A slip clutch protects the gearhead of a robot's lifting joint. It grips a sprocket between two friction linings and slips at 40 N m. Please design the plate that presses on one of the linings and turns with the clutch hub.

- Hub: M28 x 1.5 thread with two flats, 24 across. The plate must slide along it as the linings wear.
- Lining: 28.2 inside, 51 outside.
- Disc spring on the other face: 28.5 inside, 56 outside, pressing with 3,000 N. It bears on the plate with its inner rim.

Half the slip torque, 20 N m, goes through this plate into the flats. The clutch runs dry in a closed case. 40 a year.

Everything this plate does can be cut into a flat sheet, so it is laser-cut from 3.04 mm S235, then tumbled and blackened. Tumbling takes off the burr that would score the lining. Blackened parts usually come oiled, so the plate is degreased before it is fitted: oil on the lining would let the clutch slip well below 40 N m.

The outside is 51, the same as the lining, so the whole friction face is backed. The hole follows the hub: a 28.3 circle cut off by two flats 24.3 apart. That leaves 0.15 a side for sliding over the thread.

The flats carry the 20 N m. Each bears on one half of its 14.4 length, about 4.8 from the middle, so the force is 20 / (2 x 0.0048) = 2.1 kN. On 7.2 x 3.04 mm that is a mean of 95 MPa, which mild steel bears. The thickness also helps to spread the spring's force, which arrives close to the hole.

The model, in CadQuery:

```python
"""Pressure plate."""

import cadquery as cq

CLUTCH_D = 51
CLUTCH_THREAD = (28, 1.5)
CLUTCH_FLATS = 24
PRESSURE_T = 3.04


def make_pressure_plate():
    hole = (
        cq.Workplane("XY")
        .circle(CLUTCH_THREAD[0] / 2 + 0.15)
        .extrude(PRESSURE_T)
        .intersect(
            cq.Workplane("XY")
            .rect(CLUTCH_D, CLUTCH_FLATS + 0.3)
            .extrude(PRESSURE_T)
        )
    )
    return cq.Workplane("XY").circle(CLUTCH_D / 2).extrude(PRESSURE_T).cut(hole)


result = make_pressure_plate()
```
